Three hand tasks on a rehabilitation trainer (doorknob, key and jar lid) need the same centring spring. It should give about 0.33 Nm/rad and work 87° to either side of its free position, thousands of times a month.

It drives a square of 6.4 mm across flats, corners turned to 8 mm, on the turning axis. Round this is a fixed plastic cup with a round room of 31.4 mm diameter and 5.2 mm depth. On one side, −y, the cup is solid from the room's edge out to 26 mm from the axis, but for a 3 mm screw at (0, −22.5), and can be slotted to hold the outer end.

The spring must slip on the square from above, and both ends must hold in both directions of turn. Dry, indoors. 360 a year.

Only 5.2 mm of depth rules out a wire coil, so this is a flat spiral of spring steel strip, 1.1 × 5 mm. About 343 mm of it is active: 206,000 × 5 × 1.1³ / (12 × 343) = 333 Nmm/rad. At 87° the torque is 0.5 Nm and the bending stress 500 MPa, modest for hardened strip that is bent both ways.

Ten half turns grow from 7 to 13.75 mm radius. At rest the pitch of 1.5 mm leaves 0.4 mm between turns, and the outermost turn lies 0.6 mm inside the cup's wall. Wound tighter by 87°, the outermost turn's radius shrinks by 0.8 mm while its hook stays put, so the turns opposite the hook draw together and can touch near the end of the travel. They get a thin film of grease.

The inner end is bent round the square as an open eye with 0.05 mm play on each flat, so it drives both ways and slips on. The outer end turns outward in a hook that reaches 21 mm from the axis, into the cup's solid side.

The eye's corners have an inside radius of 1.1 mm, as tight as the strip is thick. So it is formed from annealed strip, then hardened and tempered.

The part in build123d (millimetres):

```python
"""Spiral spring. z = 0 is the cup's underside; the floor of its round room is at z = 4."""

import math
from build123d import *

CUP_STOP = 4
STRIP_T, STRIP_W, SPIRAL_R, SPIRAL_PITCH, SPIRAL_HALVES, SPIRAL_HOOK = 1.1, 5, 7, 1.5, 10, 3.6  # 0.33 Nm/rad, 500 MPa at the stops
EYE_R, EYE_SIDE, EYE_END = 1.65, 4.3, 3.7  # the strip's inner end is bent round the spindle's square
SPIRAL = [(0, EYE_END), *[(90, EYE_R), (0, EYE_SIDE)] * 2, (90, EYE_R), (0, EYE_END), (90, 4.6), (90, 6.2),
          *[(180, SPIRAL_R + k * SPIRAL_PITCH / 2) for k in range(SPIRAL_HALVES)], (-90, SPIRAL_HOOK), (0, 3)]


def both(half):
    return -half, half


def spiral_band(width):
    """The flat spiral spring seen along its axis, from the eye on the square to the hook in the cup."""
    place, edges = Rot(0, 0, -90) * Pos(EYE_SIDE / 2 - EYE_END, -EYE_SIDE / 2 - EYE_R), []
    for degrees, size in SPIRAL:
        r = math.copysign(size, degrees)
        step = lambda f: place * Pos(0, r) * Rot(0, 0, degrees * f) * Pos(0, -r) if degrees else place * Pos(size * f, 0)
        edges.append([[(step(f) * Pos(0, side)).position for f in (0, 0.5, 1)] for side in both(width / 2)] + [degrees])
        place = step(1)
    with BuildSketch(mode=Mode.PRIVATE) as band:
        with BuildLine():
            for *sides, degrees in edges:
                for points in sides:
                    ThreePointArc(*points) if degrees else Line(points[0], points[2])
            Line(edges[0][0][0], edges[0][1][0])
            Line(edges[-1][0][2], edges[-1][1][2])
        make_face()
    return band.sketch, edges[0][0][0].add(edges[0][1][0]) / 2, place.position


SPIRAL_Z = CUP_STOP + 0.2

with BuildPart() as spring:
    extrude(spiral_band(STRIP_T)[0].moved(Pos(0, 0, SPIRAL_Z)), STRIP_W)

result = spring.part
```
